An upright plate turns on a small hobby servo and points an ultrasonic ranger round a room. Datum: the middle of the servo horn's top; heights upward, in mm.

- Horn: double, 34 long and 4 to 5.6 wide. Its screw head stands 1 high and 3.6 across in the middle.
- Ranger: board 45 x 20 behind the plate. Its two transducers, 16 across and 26 apart, look forward through it at height 29. Between them a crystal, 10 x 3.6, stands 3.5 proud of the board at height 35.6.
- Infrared module: 19 x 15, on the front, centred at height 51.5. Its three pins, 2.54 apart, point back at height 48.5 into a plug.
- The plate may be up to 70 wide and 70 high.
- Motion: ±90° at up to 500°/s. The servo has plastic gears, so weight counts.
- Indoors, dry. One a year, at the lowest cost.

The plate carries two light modules and should add little to them, so 2 mm card does. It is cut flat by laser in one pass with no tool, and glue and tape hold it on the horn.

It is 57 mm wide, which leaves 6 mm beside the ranger's board on each side. Both transducers share one opening, 43 x 17.5 mm, centred at height 29. Two separate holes would leave card where the crystal stands. The board behind is larger than the opening and is glued to the card round it.

Above 49 mm the plate narrows to a 38 mm tab, which backs the infrared module and ends at 60 mm. A slot of 8.8 x 3.7 mm lets the module's plug through from behind.

The lower edge stands on the horn. A notch 5 mm wide and 1.8 mm high clears the screw's head, so the card sits flat and upright.

The part in build123d (millimetres):

```python
"""Sensor card. Drawn lying flat: y is its height, and its front is up."""

from build123d import *

CUT = Mode.SUBTRACT
CARD_T = 2
CARD_W, CARD_SHOULDER, CARD_TAB_W, CARD_H = 57, 49, 38, 60
CAN_D = 16
CAN_PITCH = 26
CAN_Z = 29
IR_Z = 51.5
IR_PIN_DROP = 3
PITCH = 2.54  # pin headers


def outline(plane, points, radius=0):
    """A closed outline on a plane, with rounded corners."""
    with BuildSketch(plane) as sketch:
        corners = points if sum(a[0] * b[1] - a[1] * b[0] for a, b in zip(points, [*points[1:], points[0]])) > 0 else points[::-1]
        Polygon(*corners, align=None)
        if radius:
            fillet(sketch.vertices(), radius)
    return sketch.sketch


def whole(half):
    """A path or outline from its half at +x, which runs from the middle outward."""
    return [(-p[0], *p[1:]) for p in half[::-1] if p[0]] + list(half)


with BuildPart() as card:
    with BuildSketch():
        add(outline(Plane.XY, whole([(2.5, 1.8), (2.5, 0), (CARD_W / 2, 0), (CARD_W / 2, CARD_SHOULDER), (CARD_TAB_W / 2, CARD_SHOULDER), (CARD_TAB_W / 2, CARD_H)]), 0.6))
        with Locations((0, CAN_Z)):
            RectangleRounded(CAN_PITCH + CAN_D + 1, CAN_D + 1.5, 3, mode=CUT)
        with Locations((0, IR_Z - IR_PIN_DROP)):  # for the small module's plug
            RectangleRounded(3 * PITCH + 1.2, PITCH + 1.2, 0.5, mode=CUT)
    extrude(amount=CARD_T)

result = card.part
```
